A robot's charging socket needs a mount in the back of its 3 mm plastic skirt. Staff plug in every night, with a push of up to 50 N. From the floor under the robot's centre, the socket's axis is level, points straight back and lies in the middle plane at 281 mm height. There the skin is about 270 mm back and leans forward by some 19 degrees towards the top; it has a round hole of 34.5 mm. The socket has a 16 mm thread for a panel 2 mm thick, with a 19 mm flange behind the panel, a body 12 mm deep, and a nut 18 mm across flats in front. Its face must stand clear of the sloping skin all round. No screws may show. Indoor use with wet wiping; 100 a year.

The skirt slopes but the plug must go in level, so the mount has to turn a slanted wall into an upright face. That shape is a cup on a curved flange, and PA12 printing makes it in one piece.

The cup is 34 mm across, which leaves 0.25 mm all round in the skirt's hole, and its wall is 3 mm. Its face lies 278 mm back. That is about 8 mm proud of the skin on the axis and still some 2 mm at the cup's lower edge. The face is 2 mm thick with a 16.2 mm hole, as the socket asks. The cup runs 20 mm inward, so that even at the top, where the skin is farthest forward, it is rooted in nearly the whole thickness of the flange.

The flange is 56 mm square with 10 mm corners, 3 mm thick, and is bonded inside the skirt. About 2,200 mm² of glue take the 50 N push at 0.02 MPa.

The model, in build123d:

```python
"""Socket strap."""

import functools
import math
from build123d import *

SKIRT = ((44, 275, 273, 332, 3.1, 3.8), (145, 267, 262, 312, 3.0, 3.6), (245, 257, 248, 282, 2.9, 3.25),
         (345, 242, 229, 248, 2.75, 2.9), (445, 220, 207, 213, 2.6, 2.6), (545, 195, 186, 186, 2.45, 2.45),
         (645, 180, 167, 167, 2.35, 2.35), (746, 174, 159, 159, 2.3, 2.3))
DRAFT = math.tan(math.radians(2))  # each half leans in from the side seam
WALL = 3
BOND = 0.15  # glue line under and beside formed shells
LINING = (WALL + BOND, 2 * WALL + BOND)  # depths under the skin of what is bonded inside
SOCKET_STRAP = (56, 56, 10)
CHARGE_Y, CHARGE_Z, CHARGE_HOLE, CHARGE_BOSS = 278, 281, 16.2, 34  # socket in a GX16 panel hole
Y = Vector(0, 1, 0)


def peg(point, way, d, length, start=0):
    """A cylinder along way, from start to start + length beyond the point."""
    return Solid.make_cylinder(d / 2, length, Plane(Vector(point) + Vector(way) * start, z_dir=Vector(way)))


def row_at(rows, z):
    """The sizes at any height, on smooth curves through the rows."""
    def rate(i):
        a, b = rows[max(i - 1, 0)], rows[min(i + 1, len(rows) - 1)]
        return [(v - u) / (b[0] - a[0]) for u, v in zip(a, b)]

    k = min(max(sum(r[0] <= z for r in rows) - 1, 0), len(rows) - 2)
    h = rows[k + 1][0] - rows[k][0]
    t = (z - rows[k][0]) / h
    if not 0 <= t <= 1:
        end = k + (t > 1)
        return [v + r * (z - rows[end][0]) for v, r in zip(rows[end], rate(end))]
    return [(1 + 2 * t) * (1 - t) ** 2 * a + t * (1 - t) ** 2 * h * p + t * t * (3 - 2 * t) * b + t * t * (t - 1) * h * q
            for a, b, p, q in zip(rows[k], rows[k + 1], rate(k), rate(k + 1))]


def skin_point(rows, side, z, turn):
    """A point of the front (side -1) or back (1); turn runs from -90 at the right seam to 90 at the left."""
    _, half, *sizes = row_at(rows, z)
    deep, full = sizes[side > 0], sizes[2 + (side > 0)]
    s, c = math.sin(math.radians(turn)), math.cos(math.radians(turn))
    r = (abs(s) ** full + abs(c) ** full) ** (-1 / full)
    return Vector((half - DRAFT * deep * r * c) * r * s, side * deep * r * c, z)


def skin_normal(rows, side, z, turn):
    across = skin_point(rows, side, z, turn + 0.01) - skin_point(rows, side, z, turn - 0.01)
    up = skin_point(rows, side, z + 0.1, turn) - skin_point(rows, side, z - 0.1, turn)
    return (up.cross(across) * side).normalized()


@functools.cache
def skin_curve(rows, side, z, depth):
    """The level curve at z that lies a depth under the skin, from seam to seam."""
    points = []
    for turn in range(-90, 91, 6):
        source = z
        for _ in range(3):
            source = z + depth * skin_normal(rows, side, source, turn).Z
        p = skin_point(rows, side, source, turn) - skin_normal(rows, side, source, turn) * depth
        points.append(Vector(p.X, p.Y * (abs(turn) < 90), z))
    return Edge.make_spline(points, parameters=list(range(len(points))))


def skin_levels(rows):
    heights = [r[0] for r in rows]
    inner = [a + (b - a) * k / 2 for a, b in zip(heights, heights[1:]) for k in (0, 1)]
    return [heights[0] - 20, *inner, heights[-1], heights[-1] + 10]


@functools.cache
def skin(rows, depth):
    """The solid whose face lies a depth under the skin; a negative depth stands proud."""
    return Solid.make_loft([Wire([skin_curve(rows, side, z, depth) for side in (-1, 1)]) for z in skin_levels(rows)])


def shell(rows, outer, inner, *zones):
    """The layer between two depths, as far as it lies in all the zones."""
    with BuildPart() as layer:
        add(skin(rows, outer))
        for zone in zones:
            add(zone, mode=Mode.INTERSECT)
        add(skin(rows, inner), mode=Mode.SUBTRACT)
    return layer.part


def through_y(sketch, side):
    """The prism of a sketch of (x, z), on the front or the back."""
    with BuildPart() as prism:
        with BuildSketch(Plane.XZ):
            add(sketch)
        extrude(amount=400, dir=Y * side)
    return prism.part


def rounded_window(width, height, radius, z):
    with BuildSketch() as window:
        with Locations((0, z)):
            RectangleRounded(width, height, radius)
    return window.sketch


socket = (0, CHARGE_Y, CHARGE_Z)
with BuildPart() as strap:
    add(shell(SKIRT, *LINING, through_y(rounded_window(*SOCKET_STRAP, CHARGE_Z), 1)))
    add(peg(socket, -Y, CHARGE_BOSS, 20))
    add([peg(socket, -Y, CHARGE_BOSS - 6, 40, 2), peg(socket, -Y, CHARGE_HOLE, 5, -1)], mode=Mode.SUBTRACT)

result = strap.part
```
